A draw-wire sensor on a telescopic boom measures how far it is extended. The free end of its wire needs an anchor at the boom's tip.

- The anchor stands on the outer face of a 12.7 mm steel side plate.
- The wire runs parallel to that face, 29.3 mm out from it, and must stay parallel to the boom or the reading drifts.
- The wire is 1 mm steel and pulls with about 10 N.
- It must be possible to unhook the wire with a hand tool when the sensor is changed.
- Rain and site dirt. 150 a year.

Ten newtons is nothing for steel, so what matters is position and cost. I saw a 29.3 mm length off our 15.875 mm stock bar and weld it to the side plate. Its free end then lies level with the wire, and a screw there traps the wire's end.

The end is tapped M6 with 14 mm of full thread. The tap drill runs a few millimetres deeper and still leaves solid bar above the weld. A thinner bar would hold the wire just as well, but this diameter gives the screw head a broad seat and is already on the rack. S235 welds easily, and the post is painted with the boom section.

The part in CadQuery (millimetres):

```python
"""Wire post."""

import math
import cadquery as cq


def tan(degrees):
    return math.tan(math.radians(degrees))


T13 = 12.7
BAR = 15.875
POST_THREAD = 14
WIRE_Y = 102
TIP_GAP = 60


def blind(d, depth, z, pitch):
    """A tapped hole from that height down, with the tap drill's run-on and point."""
    core, drilled = (d - pitch) / 2, depth + 3 * pitch
    return (
        cq.Workplane("XZ", origin=(0, 0, z))
        .polyline([
            (0, 0),
            (d / 2, 0),
            (d / 2, -depth),
            (core, -depth),
            (core, -drilled),
            (0, -drilled - core / tan(59)),
        ])
        .close()
        .revolve(360, (0, 0, 0), (0, 1, 0))
    )


def make_post(length):
    return (
        cq.Workplane("XY")
        .circle(BAR / 2)
        .extrude(length)
        .cut(blind(6, POST_THREAD, length, 1))
    )


def make_wire_post():
    return make_post(WIRE_Y - TIP_GAP - T13)


result = make_wire_post()
```
